In a scissor lift table, outer and inner arms cross in pairs and turn on 30 mm pins. Each pin is locked to the outer arm and runs in bushes in the inner one. A boss is needed to hold the pin in the outer arm.

Distances are from the outer arm's outer face, along the pin:

- The arm is a steel tube 50 mm wide with 5 or 6 mm walls. Both walls have a 54 mm hole for the boss. Two of a table's bosses sit at the lower ends of the upper outer arms, where the hole is open to the arm's sloping end and the walls reach less than halfway round.
- The inner arm's face is at 60 mm. A bush flange, 42 mm across, stands out from it to 58 mm.
- The arms may not wander sideways by more than 1 mm, and must not bind.
- A keeper plate lies flat on the outer face.

The worst load is 11 kN across the pin, with 1500 kg on the deck. It acts at 85 mm, in the middle of the inner arm. Six go into each table, which makes 1800 a year.

The load acts 60 mm beside the outer arm's middle, so it levers on the two walls. With 45 mm between them, the nearer wall takes 11 × 82.5 / 45 = 20 kN. A pin straight in a 5 mm wall would press on it with 20,000 / (30 × 5) = 133 N/mm². One boss through both walls gives the pin a long seat and passes the load on through welds round a 54 mm circle. In the two open holes the welds to the walls are less than half as long, but a pin there carries only half the load of one in an arm's middle.

It is a plain ring, turned from S355 tube, which welds readily to the arm. At 53.9 mm it slips into its holes. The 30 mm bore is finished after welding, as the heat would pull it out of line.

The length is 57.5 mm. One end is flush under the keeper, and its weld is ground flush where the keeper crosses it. The other stands 7.5 mm out of the arm and stops 0.5 mm short of the bush flange, so the boss is also the spacer between the arms. All edges have 1 mm chamfers.

The model, in CadQuery:

```python
"""Pin boss."""

import cadquery as cq

WELD_PLAY = 0.1  # comes off what is slipped into a hole and welded there
ARM_W = 50
BOSS_D = 54
INNER_Y, OUTER_Y = 330, 390
ARM_FACE = OUTER_Y + ARM_W / 2
PIN_D = 30
END_PLAY = 0.5
BUSH = (PIN_D, 34, 26, 42, 2)  # bore, seat, length, flange, wall
BUSHED_HALF = ARM_W / 2 + BUSH[4]
PIN_BOSS_L = ARM_FACE - INNER_Y - BUSHED_HALF - END_PLAY
outside = BOSS_D - WELD_PLAY
bore = PIN_D
length = PIN_BOSS_L
edge = 1

result = (
    cq.Workplane("XY")
    .circle(outside / 2)
    .circle(bore / 2)
    .extrude(length)
    .edges("%CIRCLE")
    .chamfer(edge)
)
```
